Motor and sensor leads reach a sliding magazine lift through a drag chain 40 mm wide whose loop is 77 high, and the chain's lower run needs a support beside the slide's base. Taking the base's top, its front edge and the middle between its rails as datums, the base ends 98 mm to the right and has M4 threads 89 right at 50, 170 and 290 back; the chain lies from 104 to 144 right, its fixed end takes M4 screws 108 and 140 right at 420.5 back, and its bend's axis rolls between 29 and 120.5 back. A fixed shelf lies 25 below, the lowered table's ribs pass 63 above and the slide's blocks, which reach 83.5 right, pass 3.5 above, and two cables that come in from behind must be tied where they enter the chain; yearly need, 80.

The loop is 77 mm high and the ribs pass at 63, so the chain can't lie level with the base. The tray is a channel hung from it: its floor's top is 18 mm lower, which puts the loop at 59, 4 mm under the ribs. The floor's underside still clears the shelf by 5 mm, the tongue's turned-down end by 1.6 mm and the chain's M4 x 8 screws by 1 mm, so these must not be longer.

It is 2 mm stainless sheet, laser cut and folded. A flange rests on the base, 1.5 mm under the slide's blocks, and the channel is 46 mm wide inside, so its walls guide the chain. It begins 28 mm back, just before the bend's foremost place at 29, so the lower run never leaves the floor.

Clinch nuts, of the hardened kind for stainless sheet, hold the chain's end; they stand out by only 2 mm, where no spanner would fit. The left one's hole ends 1.3 mm from the bend, which would pull it oval, so it is cut small and opened to 5.4 mm after folding. Behind them three 5.2 mm holes take two cable ties. The floor ends in a tongue whose last 10 mm are turned down by 20°, so that the leads don't rub on a cut edge.

The model, in FreeCAD:

```python
"""Chain tray. The leads come in over a tongue whose end is turned down."""

import math

import FreeCAD as App
import Part
from FreeCAD import Vector

RIGHT = Vector(1, 0, 0)
BACK = Vector(0, 1, 0)


def both(half, middle=0):
    return (middle - half, middle + half)


def grid(us, vs):
    return [(u, v) for u in us for v in vs]


CLEARANCE = {3: 3.4, 4: 4.5, 5: 5.5, 6: 6.6, 8: 9, 10: 11}
CLINCH_HOLE = {3: 4.2, 4: 5.4, 5: 6.4}
TIE_HOLE_D, TIE_PITCH = 5.2, 13  # a tie goes through two holes
TRAY_T, TRAY_DROP, TRAY_SCREWS = 2, 20, grid([89], (50, 170, 290))
CHAIN_X = 124
CHAIN_W = 40
CHAIN_LOOP = 77
CHAIN_TAB = 20
CHAIN_NOSE_Y = 82
CHAIN_RUN = 290
CHAIN_BEND_Y = CHAIN_NOSE_Y + CHAIN_LOOP / 2
CHAIN_WALL = 4
CHAIN_SCREWS = grid(both(CHAIN_W / 2 - CHAIN_WALL, CHAIN_X), [CHAIN_BEND_Y + CHAIN_RUN + CHAIN_TAB / 2])
CHAIN_LANES = both(TIE_PITCH / 2, CHAIN_X)  # of the sensor's cable and the motor's
TRAY_TIE_Y = CHAIN_BEND_Y + CHAIN_RUN + CHAIN_TAB + 14
TRAY_TONGUE, TRAY_LIP, TRAY_LIP_ANGLE = 22, 10, 20


def pad(way, level, outline, length):
    """Extrudes a polygon; the third number at a corner is its radius."""
    corners = [Vector(level, u, v) if way.x else Vector(u, level, v) for u, v, radius in outline]
    bends = []
    for i, point in enumerate(corners):
        radius = outline[i][2]
        if not radius:
            bends.append((point,))
            continue
        before = (point - corners[i - 1]).normalize()
        after = (corners[(i + 1) % len(corners)] - point).normalize()
        half = before.getAngle(after) / 2
        reach = radius * math.tan(half)
        middle = point + (after - before).normalize() * (radius / math.cos(half) - radius)
        bends.append((point - before * reach, middle, point + after * reach))
    edges = []
    for i, bend in enumerate(bends):
        edges.append(Part.LineSegment(bends[i - 1][-1], bend[0]).toShape())
        if len(bend) == 3:
            edges.append(Part.Arc(*bend).toShape())
    return Part.Face(Part.Wire(edges)).extrude(way * length)


def drill(level, points, d, depth):
    return [Part.makeCylinder(d / 2, depth, Vector(x, y, level)) for x, y in points]


def tie_holes(level, points, depth):
    """Two holes for a cable tie at each point."""
    holes = {(x + side, y) for x, y in points for side in both(TIE_PITCH / 2)}
    return drill(level, sorted(holes), TIE_HOLE_D, depth)


def folded(way, span, path, t):
    """Sheet bent along a path, its thickness to the left. The inside radius is t."""
    points = [Vector(u, v, 0) for u, v in path]
    runs = [(b - a).normalize() for a, b in zip(points, points[1:])]
    near, far = [], []
    for point, before, after in zip(points, [runs[0], *runs], [*runs, runs[-1]]):
        shift = Vector(0, 0, 1).cross(before + after) * (t / (1 + before.dot(after)))
        turn = before.cross(after).z
        radii = (2 * t, t) if turn > 1e-6 else (t, 2 * t) if turn < -1e-6 else (0, 0)
        near.append((point.x, point.y, radii[0]))
        far.append((point.x + shift.x, point.y + shift.y, radii[1]))
    return pad(way, span[0], near + far[::-1], span[1] - span[0])


end, knee = TRAY_TIE_Y + 8, TRAY_TIE_Y + TRAY_TONGUE
lip_angle = math.radians(TRAY_LIP_ANGLE)
lip = Vector(TRAY_LIP * math.cos(lip_angle), -TRAY_LIP * math.sin(lip_angle), 0)

tray = folded(BACK, (28, end), [(81, 0), (100, 0), (100, -TRAY_DROP), (150, -TRAY_DROP), (150, 0)], TRAY_T)
tongue = folded(RIGHT, both(16, CHAIN_X), [(end, -TRAY_DROP), (knee, -TRAY_DROP), (knee + lip.x, lip.y - TRAY_DROP)], TRAY_T)
holes = drill(0, TRAY_SCREWS, CLEARANCE[4], TRAY_T)
holes += drill(-TRAY_DROP, CHAIN_SCREWS, CLINCH_HOLE[4], TRAY_T)
holes += tie_holes(-TRAY_DROP, grid(CHAIN_LANES, [TRAY_TIE_Y]), TRAY_T)

result = tray.fuse(tongue).removeSplitter().cut(holes)
Part.show(result)
```
